Please design the beam that carries a robot's upper cage on its base. There is one on each side, so two a year.

Take y along the beam, from the cage's middle. Below it lie two base rails, 20 mm wide, at y = -125 and 390; the base ends at y = 400. In each rail an M5 nut can be set under the beam, its thread between 1.8 and 4.9 mm below the rail's top, with 6 mm of free depth. We stock M5 x 18 screws.

On top lie two cross members, 20 mm wide, at y = -180 and 230, each held by an M5 screw reaching 5 mm into the beam. They must sit 20 mm above the rails.

Worst load: 370 N down at y = -180, ahead of the front rail. Indoor use.

The front load hangs 55 mm ahead of its rail, so this is a short cantilever: 370 x 0.055 = 20 N m. A 20 x 20 slotted profile in 6063-T6 takes it at about 35 MPa, even through the counterbored screw hole, and its top slot holds the cross members' nuts.

It is sawn to 595 mm, from y = -195, 5 mm past the front cross member, to the base's rear edge at 400.

Two cross holes stand over the rails. Their counterbores are 7 mm deep, which leaves 13 mm under the head. An M5 x 18 then reaches 5 mm into the rail, right through the nut but short of the slot's floor. A seat 1 mm higher would leave only about 2 mm of thread engaged.

The model, in CadQuery:

```python
"""Top bearer."""

import cadquery as cq

CLEAR = {2.5: 2.9, 3: 3.4, 4: 4.5, 5: 5.5, 6: 6.6}
COUNTERBORE = {3: 6.5, 4: 8, 5: 10}
CELL, SLOT_W, LIP, CAVITY_W, CAVITY_D, SLOT_D, SLOT_FLOOR, CORE_D = 20, 6.2, 1.8, 11, 3.4, 6, 5.8, 4.2
BASE_FRONT = -135
BASE_REAR = 400
BASE_YS = (BASE_FRONT + 10, BASE_REAR - 10)
BEARER_FRONT = -195


def profile_section():
    """Outline of a slotted profile, as points."""
    half_slot = [(SLOT_W / 2, 0), (SLOT_W / 2, LIP), (CAVITY_W / 2, LIP), (CAVITY_W / 2, CAVITY_D), (SLOT_FLOOR / 2, SLOT_D)]
    slot = [(-u, v) for u, v in half_slot] + half_slot[::-1]
    side = [(1 - CELL / 2, 0), *slot, (CELL / 2 - 1, 0)]
    edge = []
    for c, s in ((1, 0), (0, 1), (-1, 0), (0, -1)):
        edge += [(c * u - s * (v - CELL / 2), s * u + c * (v - CELL / 2)) for u, v in side]
    return edge


piece = (
    cq.Workplane("ZX", origin=(0, BEARER_FRONT, 0))
    .polyline(profile_section())
    .close()
    .moveTo(0, 0)
    .circle(CORE_D / 2)
    .extrude(BASE_REAR - BEARER_FRONT)
)

# For M5 screws that sink into the top slot
piece = (
    piece.copyWorkplane(cq.Workplane("XY", origin=(0, 0, CELL / 2)))
    .pushPoints([(0, y) for y in BASE_YS])
    .cboreHole(CLEAR[5], COUNTERBORE[5], 7, CELL)
)

result = piece
```
